We need 600 lower tools a year for a press brake that air-bends mild steel sheet, 2 to 6 mm thick, to 90 degrees. Four of them lie end to end at a pitch of 835 mm in the table's slot, which is 60.2 mm wide and 12 mm deep with a flat floor, and the sheet rests 60 mm above that floor. The slot is 3,098.6 mm long, so the outer two tools stand out 121 mm at its ends. Three M6 set screws in the slot's front wall, 6 mm above its floor, push each tool against the back wall. The press gives 1,570 kN over 3,100 mm, the sheet slides over the tool's edges in every bend, and the operator should be able to cover the whole range of thickness without a second set of tools.

One vee can't serve 2 to 6 mm, since the opening should be about eight times the thickness. A 60 mm square bar has room for four: 16, 22, 35 and 50 mm. The operator turns the bar to change vee. All are cut at 85 degrees, which leaves 5 for springback.

The 50 and 35 vees lie opposite each other, with 14.6 mm between their roots. Side by side they would leave only about 10.

The 50 vee leaves only 5 mm of flat on each side of it, 4.5 once its shoulder is rounded, and the set screws sit 6 mm up. With the 22 or 16 vee on top, it faces the front or the back. At the front, screws at that height would bear on its shoulder, mar the edge that the sheet slides over and hardly hold the bar. At the back, only those 5 mm bear on the wall, below the screws, which would tip the bar if they were more than nipped. A flat that takes the whole 4 mm point of an M6 screw there has to be 8.5 mm high, which leaves a vee of 43, and 6 mm sheet needs about 48.

So I'm asking the table's designer for M5 set screws instead, 2.6 mm above the slot's floor. Their 3.5 mm points then press between 0.85 and 4.35 mm up, within the flat, and their threads clear the floor by 0.1. With them the bar can lie either way round, with its screws tight. Until the table has them, the operator must lay the bar with the 50 vee to the back whenever the 22 or 16 is on top, turning it end for end if need be, and just nip the screws.

The load is 1,570,000 / 3,100 = 506 N/mm. With the sheet at 45 degrees, each shoulder of the 50 vee is also pushed outward by 253 N/mm. At the web this bends with 253 x 34 / (14.6² / 6) = 242 N/mm², so I use 42CrMo4, hardened for wear as well.

The shoulders have a 1 mm radius for the sheet to slide over. Drawn section is sawn to 834.8 mm, so that four fit their pitch, then hardened and ground on its sides and in its vees.

The model, in build123d:

```python
"""Die."""

import math
from build123d import *

X = Vector(1, 0, 0)
Y = Vector(0, 1, 0)


def about(middle, width):
    return middle - width / 2, middle + width / 2


def tan(degrees):
    return math.tan(math.radians(degrees))


def outline(plane, corners):
    """A sketch through corners (u, v), or (u, v, radius) where they are rounded."""
    with BuildSketch() as sketch:
        Polygon(*[corner[:2] for corner in corners], align=None)
        for u, v, radius in [corner for corner in corners if len(corner) == 3]:
            fillet(sketch.vertices().sort_by_distance((u, v, 0))[0], radius)
    return plane * sketch.sketch


def prism(axis, span, corners, mode=Mode.ADD):
    """An outline extruded over span: corners are (y, z) along X, (x, z) along Y, (x, y) along Z."""
    plane = Plane.YZ if axis is X else Plane.XZ if axis is Y else Plane.XY
    extrude(outline(plane, corners).moved(Pos(axis * min(span))), amount=abs(span[1] - span[0]), dir=axis, mode=mode)


TOOL_LONG = 835
TOOL_ANGLE = 85
DIE = 60
DIE_VEES = (50, 22, 35, 16)


def die_side(k):
    """A corner of the die's section, and the shoulder, root and shoulder of the vee that follows it."""
    half, vee = DIE / 2, DIE_VEES[k]
    side = [(half, half), (vee / 2, half), (0, half - vee / 2 / tan(TOOL_ANGLE / 2)), (-vee / 2, half)]
    return [(v.X, v.Y + half) for v in (Vector(p).rotate(Axis.Z, 90 * k) for p in side)]


corners = [(*point, 1) if n else point for k in range(len(DIE_VEES)) for n, point in enumerate(die_side(k))]
with BuildPart() as die:
    prism(X, about(0, TOOL_LONG - 0.2), corners)

result = die.part
```
